The housing links a robot's elbow drive to its forearm drive and encloses both motors.

Datum: a point on the elbow axis; x forward, y left, z up.
- Elbow gear case on y = −66: M8 screws at (x, z) = (±56, 62), (±55, 102), (±54, 142); 6 mm dowels at (56, 82), (−55, 122). Its 80 mm square motor reaches inward to y = 58 at z = 93.
- Forearm gear on x = 140, z = 135: spigot Ø100 × 25, twelve M5 on Ø129. Moment up to 580 N m. At the forearm's zero its gauge pin drops into a notch on the same face, at (y, z) = (53.7, 81.3).
- The forearm's drive, 106 mm wide and 138 high, goes in from behind. The rear cover's joint is at x = −76.
- Left side, y = 86: Ø108 service cover at (26, 171); M40 cable gland at (66, 102).
- An M8 eye at (28, −36, 282) carries a hose and two cables. The robot is not hoisted by it.
- Elbow torque 612 N m; splashes; low weight.
- 1,000 a year, without costly dies.

Two drives at right angles need a closed, stiff shell with large openings. It is a cored sand casting in A356, delivered as T6. Walls are 7 mm, and 8 mm in the round belly about the elbow axis.

Metal is added at the joints. The front wall is 18 mm thick round the Ø100 bore. At 580 N m the worst M5 screw there sees 4 × 580 / (12 × 0.129) = 1.5 kN. The side pad is also 18 mm thick and takes M8 threads 16 mm deep. An 86 mm square window lets the 80 mm motor through.

The rear opening is 108 mm wide, so the 106 mm drive passes with 1 mm each side. The opening is centred on y = 6 and the gear on y = 0: the drive goes in before the elbow motor, 6 mm to the left, and moves over once it is past the side pad. The opening's rim is 16 mm thick and takes the cover's M4 threads.

One raised swelling carries both service cover and gland, and runs out smoothly into the skin. A ridge on top carries the eye.

The model, in build123d:

```python
"""Elbow housing."""

import math
from bisect import bisect
from collections import namedtuple
from functools import cache
from itertools import accumulate
from build123d import *

WAYS = {"+X": ((0, 1, 0), (1, 0, 0)), "-X": ((0, -1, 0), (-1, 0, 0)), "+Y": ((1, 0, 0), (0, 1, 0)),
        "-Y": ((1, 0, 0), (0, -1, 0)), "+Z": ((1, 0, 0), (0, 0, 1)), "-Z": ((1, 0, 0), (0, 0, -1))}
HERE = Location()


def facing(way, x=0, y=0, z=0):
    """A seat: a frame on a face, its z pointing out of the metal."""
    return Location(Plane((x, y, z), *WAYS[way]))


def up(z):
    return Pos(0, 0, z)


def polar(r, angle):
    return r * math.cos(math.radians(angle)), r * math.sin(math.radians(angle))


def radial(r, angle, z):
    return Rot(0, 0, angle) * facing("+X", r, 0, z)


def ring(d, count, start=0):
    return [polar(d / 2, start + k * 360 / count) for k in range(count)]


def corners(x, y):
    return [(x, y), (-x, y), (-x, -y), (x, -y)]


def on(seat, points):
    return [seat * Pos(x, y) for x, y in points]


ELBOW_OFFSET = 135
PITCH = {3: 0.5, 4: 0.7, 5: 0.8, 6: 1, 8: 1.25, 10: 1.5, 12: 1.75, 30: 1.5}
TAP_DRILL = {3: 2.5, 4: 3.3, 5: 4.2, 6: 5, 8: 6.8, 10: 8.5, 12: 10.2, 30: 28.5}
LEAD_IN = 0.5
DRAFT = 1.5
NOTCH_L = 8
NOTCH_DEPTH = 1
Gear = namedtuple("Gear", "flange_d flange_t spigot_d spigot_l nose_d nose_z out_d out_z core_d bore case_m case_holes out_m out_holes dowel_r dowel_d", defaults=(0, 0))
SCOOPS = (45, 135, 225, 315)
ROLL_GEAR = Gear(142, 10, 100, 25, 118, 16, 112, 21, 70, 46, 5, ring(129, 12), 5,
                 [polar(50, a + b) for a in SCOOPS for b in (-24, -8, 8, 24)])
Spur = namedtuple("Spur", "module teeth width bore hub", defaults=[0])  # a pinion slides on, and an end screw clamps its hub to the shaft's shoulder
A3_WHEEL, A3_PINION = Spur(1.5, 80, 13, 15), Spur(1.5, 44, 14, 19, 7.5)  # spur gears in the elbow gear case; their centre distance sets the height of its motor
A3_CENTRES = A3_WHEEL.module * (A3_WHEEL.teeth + A3_PINION.teeth) / 2
ELBOW_REAR, ELBOW_WALL, ELBOW_FRONT_T, NOSE_R = -76, 7, 18, 78
ELBOW_ROWS = [(*row, ELBOW_OFFSET) for row in (
    (ELBOW_REAR - 4, -62, 74, 38, 259, (2.7, 4)), (-20, -63, 80, 36, 267, (2.7, 4, 3.8)), (45, -65, 81, 38, 268, (2.7, 3.6, 6.5)),
    (95, -72, 81, 46, 260, (2.5, 2.8, 3.4)), (118, -79, 81, 52, 248, (2.3, 2.2, 2.4)), (134, -81, 81, 53, 240, (2.2, 2.1, 2.1)))]
BELLY_ROWS = [(-70, -73, 73, -73, 100, 2, 0), (-45, -72, 72, -71, 100, 2, 0), (-15, -66, 66, -52, 100, 2, 12),
              (20, -56, 56, -11, 100, 2, 42), (52, -42, 42, 34, 104, 2, 70), (66, -30, 30, 60, 106, 2, 84)]
BELLY_LUGS = facing("+Y", 22, 30, 17), facing("-Y", y=-38) * radial(54, -52, 0)  # pointed
CASE_SEAT = facing("-Y", y=-66)
CASE_PAD_T = 18
CASE_LOBES = [(0, 0, 74), (88, 2, 12), (80, 42, 12), (54, 142, 14), (-54, 142, 14)]
CASE_SCREWS = [(side * x, y) for side in (-1, 1) for x, y in ((56, 62), (55, 102), (54, 142))]
CASE_DOWELS = [(56, 82), (-55, 122)]
CASE_WINDOW = 86
A4_SEAT = facing("+X", 140, 0, ELBOW_OFFSET)
A4_NOTCH = Rot(0, 0, -45) * Pos(76, 0)  # on the front face; the forearm's gauge pin drops into it at the forearm's zero
REAR_SEAT = facing("-X", ELBOW_REAR, 6, ELBOW_OFFSET)
REAR_SCREWS = [(side * x, y) for side in (-1, 1) for x, y in ((26, 112), (59, 30), (56, -52), (22, -89))]
REAR_FLANGE_T, BRIDGE_T, BRIDGE_CUT = 16, 6, (110, 56, 8.2)
SIDE_SEAT, SIDE_D, SIDE_OPENING, SIDE_WALL, SIDE_SCREWS = facing("+Y", 26, 86, 171), 108, 82, 16, ring(96, 8, 22.5)
GLAND_SEAT = facing("+Y", 66, 86, 102)
GLAND_HOLE_D = 40.5
GLAND_WALL = 14
SWELLING_LOBES = [(SIDE_SEAT.position.X, -SIDE_SEAT.position.Z, SIDE_D / 2 + 1), (GLAND_SEAT.position.X, -GLAND_SEAT.position.Z, 26)]
SWELLING_FLANK = 25
RIDGE_X, RIDGE_Y, RIDGE_TOP, RIDGE, RIDGE_FLANK = 28, -5, 282, (30, 90, 8), 6
EYE_SEAT = facing("+Z", RIDGE_X, -36, RIDGE_TOP)  # the eye carries the hose and two cables; the robot is not hoisted by it


def fullness(n):
    return (*n, n[0])[:3] if isinstance(n, tuple) else (n, n, n)


def section(x, y0, y1, z0, z1, n, mid, slope, side):
    """The outline across X at x: y0 to y1 wide at height mid, z0 to z1 high. n: 2 an ellipse, 3 full, 6 nearly square; (above, below) if they differ, and a third for the shoulder on the side of y0. Both halves lean in from mid by slope, the draft."""
    y, half, edges = (y0 + y1) / 2, (y1 - y0) / 2, []
    above, below, shoulder = fullness(n)
    for high, first, second in ((z1 - mid, above, shoulder), (z0 - mid, below, below)):
        if abs(high) < 1e-6:
            edges.append(Edge.make_line((x, y1, mid), (x, y0, mid)))
            continue
        lean = min(slope * abs(high), 0.6 * half)
        turns = [(k * math.pi / 400, first if k < 200 else second) for k in range(401)]
        rise = [abs(math.sin(t)) ** (2 / power) if 0 < k < 400 else 0 for k, (t, power) in enumerate(turns)]
        fine = [Vector(x, y + (half - lean * r) * math.copysign(abs(math.cos(t)) ** (2 / power), math.cos(t)), mid + high * r) for (t, power), r in zip(turns, rise)]
        run = [0, *accumulate((b - a).length for a, b in zip(fine, fine[1:]))]
        spots = [(bisect(run, s := run[-1] * k / 12) - 1, s) for k in range(1, 12)]
        points = [fine[0], *(fine[i] + (fine[i + 1] - fine[i]) * ((s - run[i]) / (run[i + 1] - run[i])) for i, s in spots), fine[-1]]
        ways = [Vector(0, -lean, way * high).normalized() * (run[-1] / 12) for way in (1, -1)]
        edges.append(Edge.make_spline(points, ways, parameters=list(range(13)), scale=False))
    return Wire([edges[side < 0], Edge.make_line((x, y0, mid), (x, y1, mid))] if side else edges)


def rounded(s, depth, how):
    """Rows that close the end s over depth: a "dome", a barrel about "y" or "z" (which narrows at its tip, for draft), or "flat" with an edge of that radius."""
    x, y0, y1, z0, z1, n, mid = s
    y, out = (y0 + y1) / 2, []
    for f in (0.12, 0.2, 0.3, 0.4, 0.5, 0.6, 0.7, 0.8, 0.87, 0.93, 0.97, 0.99, 1):
        fy, fz = {"dome": (f, f), "y": (1, f), "z": (f, 1 - (1 - f) ** 4 * 1.3), "flat": (1, 1)}[how]
        edge = abs(depth) * (1 - f) * (how == "flat")
        out.append((x + depth * (1 - math.sqrt(1 - f * f)), y + (y0 - y) * fy + edge, y + (y1 - y) * fy - edge, mid + (z0 - mid) * fz + edge, mid + (z1 - mid) * fz - edge, n, mid))
    return out


def even(rows):
    """Rows at even steps, on curves that pass through the given ones and never overshoot them: a loft through uneven sections bulges."""
    flat = [(*r[:5], *fullness(r[5]), r[6]) for r in rows]
    steps = [math.hypot(b[0] - a[0], max(abs(v - u) for u, v in zip(a[1:5], b[1:5]))) for a, b in zip(flat, flat[1:])]
    rates = [[(v - u) / h for u, v in zip(a, b)] for a, b, h in zip(flat, flat[1:], steps)]
    slopes = [rates[0], *([2 * p * q / (p + q) if p * q > 0 else 0 for p, q in zip(a, b)] for a, b in zip(rates, rates[1:])), rates[-1]]
    out, count = [], min(max(round(sum(steps) / 15), 20), 40)
    for i in range(count):
        s, k = i * sum(steps) / (count - 1), 0
        while k < len(steps) - 1 and s > steps[k]:
            s, k = s - steps[k], k + 1
        t, h = s / steps[k], steps[k]
        r = [(1 + 2 * t) * (1 - t) ** 2 * a + t * (1 - t) ** 2 * h * p + t * t * (3 - 2 * t) * b + t * t * (t - 1) * h * q for a, b, p, q in zip(flat[k], flat[k + 1], slopes[k], slopes[k + 1])]
        out.append((*r[:5], tuple(r[5:8]), r[8]))
    return out


def laid(rows, wall, start, end, past):
    rows = [(*r[:5], r[5] if len(r) > 5 else 2.5, r[6] if len(r) > 6 else (r[3] + r[4]) / 2) for r in rows]
    if wall:
        slope = lambda k, i: (rows[min(k + 1, len(rows) - 1)][i] - rows[max(k - 1, 0)][i]) / (rows[min(k + 1, len(rows) - 1)][0] - rows[max(k - 1, 0)][0])
        rows = [(r[0], *(r[i] + wall * math.hypot(1, slope(k, i)) * (1 if i % 2 else -1) for i in range(1, 5)), *r[5:]) for k, r in enumerate(rows)]
    for way, how in ((1, start), (-1, end)):
        first, rest = (rows[0], rows[1:]) if way > 0 else (rows[-1], rows[-2::-1])
        first = (first[0] + way * (wall if how else -past * bool(wall)), *first[1:])
        rows = ((rounded(first, way * max(how[0] - wall, 1), how[1]) if how else [first]) + rest)[::way]
    return even(rows)


def body(rows, wall=0.0, start=None, end=None, side=0, past=1.0, draft=1.5, at=Plane.XY):
    """A smooth solid along X through rows (x, y0, y1, z0, z1, n, mid); n and mid may be left off; mid = z0 (a flat bottom) is for solid bodies with square or dome ends only.
    start, end: (depth, "dome", "y", "z" or "flat") closes that end inside the first or last x, round or with an edge radius, and the next row lies further in than depth; None cuts it square and leaves it open.
    With wall: the room inside, which runs past an open end. side: 1 or -1 gives only what lies above or below mid; a room then reaches 1 past it, so that a half shell is the one less the other. at: where X, Y and Z lie."""
    rows = [(*r[:6], r[6] - side * bool(wall)) for r in laid(rows, wall, start, end, past)]
    near = [(rows[max(k - 1, 0)], rows[min(k + 1, len(rows) - 1)]) for k in range(len(rows))]
    steep = [min(math.hypot(1, max(abs(b[1] - a[1]), abs(b[2] - a[2])) / (b[0] - a[0])), 4) for a, b in near]
    return Solid.make_loft([at * section(*r, math.tan(math.radians(draft)) * s, side) for r, s in zip(rows, steep)])


def outline(points):
    """A face through (x, y), or (x, y, radius) where the corner is rounded."""
    face = Face(Wire.make_polygon([(p[0], p[1]) for p in points]))
    for x, y, radius in (p for p in points if len(p) == 3):
        face = face.fillet_2d(radius, [face.vertices().sort_by_distance((x, y, 0))[0]])
    return face if face.normal_at().Z > 0 else -face


def lobed(lobes):
    """The face that a band round circles (x, y, radius) encloses; they are listed anticlockwise."""
    pairs = list(zip(lobes, lobes[1:] + lobes[:1]))
    ways = [math.degrees(math.atan2(b[1] - a[1], b[0] - a[0]) - math.acos((a[2] - b[2]) / math.dist(a[:2], b[:2]))) for a, b in pairs]
    edges = []
    for (a, b), way, following in zip(pairs, ways, ways[1:] + ways[:1]):
        start, *arc = (Vector(c[:2]) + Vector(polar(c[2], w)) for c, w in (
            (a, way), (b, way), (b, way + (following - way) % 360 / 2), (b, following)))
        edges += [Edge.make_line(start, arc[0]), Edge.make_three_point_arc(*arc)]
    return Face(Wire(edges))


def rectangle(width, height, radius):
    return outline([(x, y, radius) for x, y in corners(width / 2, height / 2)])


def disc(d):
    return Face(Wire.make_circle(d / 2))


def pad(face, seat, height, mode=Mode.ADD, taper=0):
    extrude(seat * face, amount=height, taper=taper, mode=mode)


def pocket(face, seat, depth, above=0):
    extrude(seat * up(above) * face, amount=-depth - above, mode=Mode.SUBTRACT)


def turned(profile, seat=HERE, mode=Mode.ADD, arc=360):
    """Revolves (radius, z) points about the seat's z."""
    revolve(seat * Plane.XZ.location * outline(profile), axis=Axis(seat), revolution_arc=arc, mode=mode)


def sunk(profile, seats):
    tool = Solid.revolve(Plane.XZ * outline(profile), 360, Axis.Z)
    add([seat * tool for seat in seats], mode=Mode.SUBTRACT)


def drilled(seats, d, depth, above=0):
    sunk([(0, above), (d / 2, above), (d / 2, -depth), (0, -depth)], seats)


def bored(seat, d, depth):
    """A seat for a spigot, bearing or seal, with its lead-in."""
    sunk([(0, 0), (d / 2 + LEAD_IN, 0), (d / 2, -LEAD_IN), (d / 2, -depth), (0, -depth)], [seat])


def reamed(seats, d, depth):
    """Blind dowel holes; the drill goes on past the reamer."""
    sunk([(0, 0), (d / 2, 0), (d / 2, -depth), (d / 2 - 0.1, -depth), (d / 2 - 0.1, -depth - 1), (0, -depth - 1 - 0.3 * (d - 0.2))], seats)


def notch(seat, length=NOTCH_L, depth=NOTCH_DEPTH):
    """A 90 degree groove along the seat's x."""
    loft([seat * up(z) * lobed([(side * length / 2, 0, depth + z + 0.04) for side in (1, -1)]) for z in (0.2, -depth)], mode=Mode.SUBTRACT)


def drill_depth(m, depth):
    return depth + 2 * PITCH[m]


def tapped(*sets):
    """Blind threads (seats, size, depth), with the tap drill's run-out and point."""
    for seats, m, depth in sets:
        core, deep = TAP_DRILL[m] / 2, drill_depth(m, depth)
        sunk([(0, 0), (m / 2, 0), (m / 2, -depth), (core, -depth), (core, -deep), (0, -deep - 0.6 * core)], seats)


BELLY_PLANE = Plane((0, 0, 0), (0, 1, 0), (0, 0, 1))
PAD_LOBES = [(0, 0, 74), (54, 142, 14), (-54, 142, 14)]


def case_clearing():
    return lobed([(x, y, r + 9) for x, y, r in CASE_LOBES])


def rear_outline(inset=0.0):
    """The housing's section at the rear cover, in the cover's frame."""
    _, y0, y1, z0, z1, n, mid = ELBOW_ROWS[0]
    half = (y1 - y0) / 2 - inset
    wire = section(0, -half, half, z0 - mid + inset, z1 - mid - inset, n, 0, math.tan(math.radians(DRAFT)), 0)
    face = Face(facing("-X").inverse() * wire)
    return face if face.normal_at().Z > 0 else -face


def swelling(skin, face, seat, flank, count=40):
    """A raised pad with the face's outline, whose hollow flank sweeps out and dies into the skin."""
    rim, local, rails = face.outer_wire(), seat.inverse() * skin, []

    def on_skin(spot, under=0):
        return Vector(spot.X, spot.Y, max(hit.Z for hit, _ in local.find_intersection_points(Axis(spot, (0, 0, -1)))) - under)

    for k in range(count):
        top, out = rim @ (k / count), (rim % (k / count)).cross(Vector(0, 0, 1))
        rails.append(Edge.make_bezier(top, on_skin(top + out * 0.3 * flank), on_skin(top + out * flank, 1.2)))
    rings = [Wire([Edge.make_spline([rail @ (k / 5) for rail in rails], periodic=True, parameters=list(range(count + 1)))]) for k in range(6)]
    root = Wire([Edge.make_spline([rail @ 0 - Vector(0, 0, 70) for rail in rails], periodic=True, parameters=list(range(count + 1)))])
    faces = [Face(rings[0]), *Shell.make_loft(rings).faces(), *Shell.make_loft([rings[-1], root]).faces(), Face(root)]
    return seat * Solid(Shell(faces)).fix()


@cache
def elbow_skin(stock=0):
    with BuildPart() as part:
        add(body(ELBOW_ROWS, end=(12, "flat")))
        add(swelling(part.part, lobed(SWELLING_LOBES), facing("+Y", y=SIDE_SEAT.position.Y + stock / 6), SWELLING_FLANK))
        add(swelling(part.part, rectangle(*RIDGE), Pos(RIDGE_X, RIDGE_Y, RIDGE_TOP + stock / 6), RIDGE_FLANK, 72))  # ridge for the eyebolt
        add(body(BELLY_ROWS, draft=0, at=BELLY_PLANE))
        pad(lobed(PAD_LOBES), CASE_SEAT * up(4), -CASE_PAD_T - 4)
        pad(case_clearing(), CASE_SEAT * up(stock), 30, Mode.SUBTRACT)
        pad(disc(2 * NOSE_R), A4_SEAT * up(stock), -14 - stock)
        pad(lobed([(0, 0, 8), (-16, 0, 15)]), A4_SEAT * A4_NOTCH * up(stock), -20 - stock)
        pad(rectangle(14, 9, 2), Pos(131, 3, 220), 19, taper=2)  # rib over the nose
        for lug in BELLY_LUGS:
            turned([(0, 0), (13, 0), (3, 26, 2), (0, 26)], lug)
        split(bisect_by=Plane.YZ.offset(ELBOW_REAR - stock))
    return part.part


@cache
def elbow_room():
    with BuildPart() as part:
        add(body(ELBOW_ROWS, ELBOW_WALL))
        split(bisect_by=Plane(A4_SEAT * up(-ELBOW_FRONT_T)), keep=Keep.BOTTOM)
        split(bisect_by=Plane.YZ.offset(ELBOW_REAR + REAR_FLANGE_T))
        add(body(BELLY_ROWS[:-1], ELBOW_WALL + 1, draft=0, at=BELLY_PLANE))
        turned([(0, 4), (67, 4), (65.5, -14), (62.5, -24), (0, -24)], CASE_SEAT)  # it keeps the belly's rim as thin as its wall
        pad(outline([(-68, 46), (68, 46), (63, 153, 11), (-63, 153, 11)]), CASE_SEAT * up(-CASE_PAD_T), 40, Mode.SUBTRACT)
        drilled([CASE_SEAT * Pos(*p) for p in CASE_SCREWS[::3]], 19, 25)
        pad(disc(SIDE_D), SIDE_SEAT * up(-SIDE_WALL), 24, Mode.SUBTRACT)
        pad(disc(SIDE_D - 6), SIDE_SEAT * up(-SIDE_WALL), -26, taper=-16)
        pad(disc(56), GLAND_SEAT * up(-GLAND_WALL), 20, Mode.SUBTRACT)
        pad(disc(53), GLAND_SEAT * up(-GLAND_WALL), -24, taper=2)  # seat of the gland's nut
        pad(rear_outline(14), REAR_SEAT * up(-20), 26)
        pad(rectangle(CASE_WINDOW, CASE_WINDOW, 8), CASE_SEAT * Pos(0, A3_CENTRES, -CASE_PAD_T - 14), CASE_PAD_T + 20)
        pad(disc(SIDE_OPENING), SIDE_SEAT * up(-40), 46)
        pad(disc(ROLL_GEAR.spigot_d - 6), A4_SEAT * up(-22), 28)
    return part.part


ELBOW_DOWEL_HOLES = on(CASE_SEAT, CASE_DOWELS), 6, 10
ELBOW_THREADS = [(on(CASE_SEAT, CASE_SCREWS) + [EYE_SEAT], 8, 16), (on(REAR_SEAT, REAR_SCREWS) + on(SIDE_SEAT, SIDE_SCREWS), 4, 10)]
NOSE_THREADS, SIDE_LOCATORS = (on(A4_SEAT, ROLL_GEAR.case_holes), 5, ELBOW_FRONT_T), (on(SIDE_SEAT, [polar(47.5, a) for a in (78, 102)]), 6, SIDE_WALL)

with BuildPart() as part:
    add(elbow_skin())
    add(elbow_room(), mode=Mode.SUBTRACT)
    bored(A4_SEAT, ROLL_GEAR.spigot_d, ELBOW_FRONT_T + 1)
    reamed(*ELBOW_DOWEL_HOLES)
    tapped(*ELBOW_THREADS)
    drilled(*NOSE_THREADS)
    drilled(*SIDE_LOCATORS)
    pocket(rectangle(*BRIDGE_CUT), REAR_SEAT, BRIDGE_T + 0.5)
    notch(A4_SEAT * A4_NOTCH)
    drilled([GLAND_SEAT], GLAND_HOLE_D, GLAND_WALL + 2)

result = part.part
```
